Under each motor of a quadcopter, this part is the landing foot and shields the arm's tip. Datum: motor axis, x outward along the arm, z = 0 at the arm's underside.

- The arm is 6 mm thick. Its tip narrows from ±12.4 mm at x = 7.5, through ±8.6 at x = 13, to ±2.5 at its end, x = 21.3.
- Four M3 motor screws come from below on a 19 mm circle, at 45° to the arm. Two must clamp the motor to the bare arm; the other two may hold this part.
- Button heads are 5.7 mm across.
- The screw at the lower end of the motor's shaft, with the same head, must be reachable from below with this part fitted.
- Bare screw heads under the craft's body hang 4.3 mm below the datum and must clear flat ground.
- Load: 3.5 N at rest, many times that on landing; sideways knocks on the tip.
- Gravel, wet grass. 12,000 a year.

Landing knocks ask for something that gives and springs back, and 12,000 a year suit a mould, so the guard is injection-moulded TPU.

The foot is 5 mm high, which keeps the body's bare screw heads 0.7 mm off flat ground. Its lower 3 mm slope in at 25°.

Soft plastic under a motor screw would creep and let the motor work loose. Two opposite holes are therefore 6.4 mm wide at the bottom and let the heads through to the bare arm. The other two are counterbored and leave a 2 mm web, which their screws clamp. An 8 mm hole in the middle lets a key and the shaft's end screw pass.

Round the tip, from x = 12.5 outward, a wall rises 7 mm and so stands 1 mm above the arm. It is about 3 mm thick at the end, where knocks land, and has 0.1 mm of play to the arm. Most walls have draft, and everything opens up or down, so the mould needs no slides.

CAD program (CadQuery, mm):

```python
"""Motor guard. The foot under a motor pad, with a wall round the arm's tip. x runs out along the arm.
Here z = 0 is the foot's underside; the arm's underside, the brief's datum, lies at z = 5."""

import math
import cadquery as cq

ARM_Z = 5
M3_CLEAR = 3.2
BUTTON_SEAT_D = 6.2
ARM_W = 13.5
MOTOR_PCD = 19  # the 19 mm motor foot standard
SHAFT_HOLE = 8
PAD = [(-19, ARM_W / 2, 15), (-13.5, 8, 4), (-8, 12.4, 4.5), (0, 10.2, 8), (7.5, 12.4, 4.5), (13, 8.6, 4), (21.3, 2.5, 2)]
DRAFT = 1
GUARD_EDGE = [(-16, 5.5, 3), (-10, 12.4, 4), (9, 12.6, 5), (15, 10.8, 4), (24.5, 3.4, 3)]
GUARD_BEVEL_H, GUARD_BEVEL = 3, 25
GUARD_WALL_FROM, GUARD_WALL_H, GUARD_WEB = 12.5, 7, 2
SOFT_PLAY = 0.1


def outline(corners):
    """A wire in the XY plane from corners (x, y, radius), each rounded by a tangent arc."""
    spots = [cq.Vector(x, y, 0) for x, y, _ in corners]
    ways = [((spots[k - 1] - p).normalized(), (spots[(k + 1) % len(spots)] - p).normalized()) for k, p in enumerate(spots)]
    halves = [a.getAngle(b) / 2 for a, b in ways]
    legs = [c[2] / math.tan(h) for c, h in zip(corners, halves)]
    room = [min(1, ((p - spots[k - 1]).Length - 0.05) / max(legs[k] + legs[k - 1], 1e-6)) for k, p in enumerate(spots)]
    legs = [leg * min(room[k], room[(k + 1) % len(spots)]) for k, leg in enumerate(legs)]
    edges = []
    for k, (p, (back, on), leg, half) in enumerate(zip(spots, ways, legs, halves)):
        edges.append(cq.Edge.makeLine(spots[k - 1] + ways[k - 1][1] * legs[k - 1], p + back * leg))
        if leg > 1e-6:
            crown = p + (back + on).normalized() * (leg * (1 - math.sin(half)) / math.cos(half))
            edges.append(cq.Edge.makeThreePointArc(p + back * leg, crown, p + on * leg))
    return cq.Wire.assembleEdges(edges)


def whole_pad(half):
    """The corners of an outline that is symmetric about y = 0."""
    return [*[(u, -v, r) for u, v, r in half], *half[::-1]]


def polar(radius, angle):
    return (radius * math.cos(math.radians(angle)), radius * math.sin(math.radians(angle)))


MOTOR_BOLTS = [polar(MOTOR_PCD / 2, 45 + 90 * k) for k in range(4)]
CLAMPING_BOLTS, GUARD_BOLTS = MOTOR_BOLTS[::2], MOTOR_BOLTS[1::2]  # one pair bears on the arm itself; the other also holds the guard


def at(wire, z):
    return wire.translate(cq.Vector(0, 0, z))


def drafted(wire, start, end, draft):
    """A solid from the wire at height start to height end, narrowing by the draft angle."""
    far = wire.offset2D(-abs(end - start) * math.tan(math.radians(draft)), "intersection")[0]
    return cq.Workplane(obj=cq.Solid.makeLoft([at(wire, start), at(far, end)]))


edge = outline(whole_pad(GUARD_EDGE))
pad = outline(whole_pad(PAD)).offset2D(SOFT_PLAY, "arc")[0]
reach = 2 * GUARD_EDGE[-1][0]
top = ARM_Z + GUARD_WALL_H

# The wall, open towards the arm
wall_end = GUARD_WALL_FROM + GUARD_WALL_H * math.tan(math.radians(10 * DRAFT))
behind = (
    cq.Workplane("XZ")
    .polyline([(-reach, ARM_Z), (GUARD_WALL_FROM, ARM_Z), (wall_end, top), (-reach, top)])
    .close()
    .extrude(reach, both=True)
)
wall = (
    cq.Workplane("XY")
    .add(at(edge, ARM_Z))
    .toPending()
    .extrude(GUARD_WALL_H, taper=2 * DRAFT)
    .cut(drafted(pad, ARM_Z, top, -DRAFT))
    .cut(behind)
)

# The foot, bevelled underneath
foot = (
    cq.Workplane("XY")
    .add(at(edge, GUARD_BEVEL_H))
    .toPending()
    .extrude(ARM_Z - GUARD_BEVEL_H)
)
guard = wall.union(foot).union(drafted(edge, GUARD_BEVEL_H, 0, GUARD_BEVEL))

# Bolt and shaft holes, from the underside
underside = cq.Plane(origin=(0, 0, 0), xDir=(1, 0, 0), normal=(0, 0, -1))
guard = (
    guard.copyWorkplane(cq.Workplane(underside))
    .pushPoints([(x, -y) for x, y in GUARD_BOLTS])
    .cboreHole(M3_CLEAR, BUTTON_SEAT_D, ARM_Z - GUARD_WEB)
)
guard = guard.cut(
    cq.Workplane("XY")
    .pushPoints(CLAMPING_BOLTS)
    .circle(BUTTON_SEAT_D / 2 + SOFT_PLAY)
    .extrude(ARM_Z, taper=DRAFT)
)
guard = guard.cut(cq.Workplane("XY").circle(SHAFT_HOLE / 2).extrude(ARM_Z, taper=DRAFT))

result = guard
```
